An aluminium jet stack stands on the boiler floor of an oil diffusion pump and must stay clamped between 20 °C and about 220 °C, yet come out for cleaning with hand tools. This part ties the stack's cap to the floor, up the middle of a chimney of 33 mm bore: measured from the floor, a steel post ends at 22 mm with an M6 hole, threaded to 12 mm depth, whose mouth is an 11 mm funnel, and the cap's flat underside lies at 211 mm with a blind M6 thread 10 mm deep. The fitter turns only the cap, and the part must come away with it; vapour at 170 Pa lifts the 114 mm wide stack with less than 2 N, so hand clamping is the main load, and 200 parts a year are needed.

Heat decides the material. Over the 189 mm between post and cap, a steel rod would grow about 0.4 mm less than the stack (189 × 11 × 10⁻⁶ × 200 K) and would strain the threads. Aluminium grows with the stack.

The shank is drawn 8 mm bar, left as it comes; only the ends are turned and threaded M6. The upper stud is 9 mm long, so it doesn't bottom in the cap. The shank's shoulder tightens against the cap's underside and locks there, so that the two unscrew as one. A relief 2 mm wide and 4.6 mm across lets the thread finish before the shoulder.

From that shoulder to the lower end is 199 mm, which puts 10 mm into the post and leaves 2 mm of thread below. The lower end is turned down for 15 mm, so the thicker shank stays 5 mm above the post and the cap lands on the stack first.

The part in FreeCAD (millimetres):

```python
"""Tie rod. Its shoulder locks it in the cap, by which it is screwed into the floor's post. It grows as the stack does. z = 0 is the shoulder under the cap, 211 above the floor."""

import FreeCAD as App
import Part
from FreeCAD import Vector

LEAD = 0.7
FLOOR_T = 8
POST_H = 30
TIE_IN = 10
INNER = (36, 211, 14, 4)
TIE_D = 8
TIE_M = 6
TIE_END = 15
TIE_STUD = 9
TIE_NECK = 4.6
TIE_L = FLOOR_T + INNER[1] - POST_H + TIE_IN
RELIEF = 2


def half_section(*corners):
    """The face of a turned piece, from corners (diameter, z)."""
    points = [Vector(d / 2, 0, z) for d, z in corners]
    return Part.Face(Part.makePolygon(points + points[:1]))


profile = half_section(
    (0, -TIE_L),
    (TIE_M - 2 * LEAD, -TIE_L),
    (TIE_M, LEAD - TIE_L),
    (TIE_M, TIE_END - TIE_L),
    (TIE_D, TIE_END - TIE_L),
    (TIE_D, 0),
    (TIE_NECK, 0),
    (TIE_NECK, RELIEF),
    (TIE_M, RELIEF),
    (TIE_M, TIE_STUD - LEAD),
    (TIE_M - 2 * LEAD, TIE_STUD),
    (0, TIE_STUD),
)

result = profile.revolve(Vector(0, 0, 0), Vector(0, 0, 1), 360)
Part.show(result)
```
